A protective side panel stands off the rover's body on four supports. Two of the four also stop the suspension beam at the end of its swing. One design should do for all.

The body wall is 3 mm sheet with a 6.6 mm hole at each support. Inside it, at the two stops, a washer 40 mm across and 6.35 mm thick lies under the screw's head and spreads the blow's moment into the sheet. The panel's inner face lies 37.72 mm from the wall's outer face. At each place the panel has an M5 stud that projects 9.7 mm inward. The beam is 22 mm thick and occupies the space from 11 to 33 mm off the wall. It strikes the support sideways with up to 1,550 N.

Everything gets sandy and sometimes wet. The yearly number is 16, and the panel must come off for service.

The beam's blow decides the diameter. It acts 22 mm from the wall, so 1,550 N makes 34 N m at the foot. A 16 mm bar of 6061 with an M6 hole has a section modulus of 394 mm³ and sees 87 MPa. Inside its chamfer the foot still has a 7.6 mm lever: with about 6 kN in the screw, it does not tip below 46 N m.

I turn it from bar, 37.72 mm long, and tap both ends. The wall end has M6 to a depth of 13 mm, for a screw from inside the body. The panel end has M5 to 11.5 mm, so the 9.7 mm stud cannot bottom before the panel seats. Nearly 8 mm of solid metal remains between the two core holes. A round post also meets the beam alike whichever way it is screwed on.

CAD program (CadQuery, mm):

```python
"""Post."""

import cadquery as cq

PITCH = {2: 0.4, 2.5: 0.45, 3: 0.5, 4: 0.7, 5: 0.8, 6: 1, 8: 1, 12: 1, 15: 1}  # M8, M12 and M15 are fine threads
BREAK = 0.4  # lead-in on turned edges and bores, and the chamfer on cut edges of pieces too large to tumble
BOX = dict(half=185)
DECK = dict(half=225)
PANEL = dict(t=2.28)
POST = dict(d=16, long=DECK["half"] - PANEL["t"] - BOX["half"], m=6, deep=13, stud_m=5, stud_deep=11.5)


def tap(body, side, m, depth):
    """Blind thread; the core hole goes on by three pitches."""
    body = body.faces(side).workplane(origin=(0, 0, 0)).hole(m, depth)
    return body.faces(side).workplane(origin=(0, 0, 0)).hole(round(m - PITCH[m], 2), depth + 3 * PITCH[m])


post = cq.Workplane("XY").circle(POST["d"] / 2).extrude(POST["long"]).faces("<Z or >Z").edges().chamfer(BREAK)
post = tap(post, "<Z", POST["m"], POST["deep"])
post = tap(post, ">Z", POST["stud_m"], POST["stud_deep"])

result = post
```
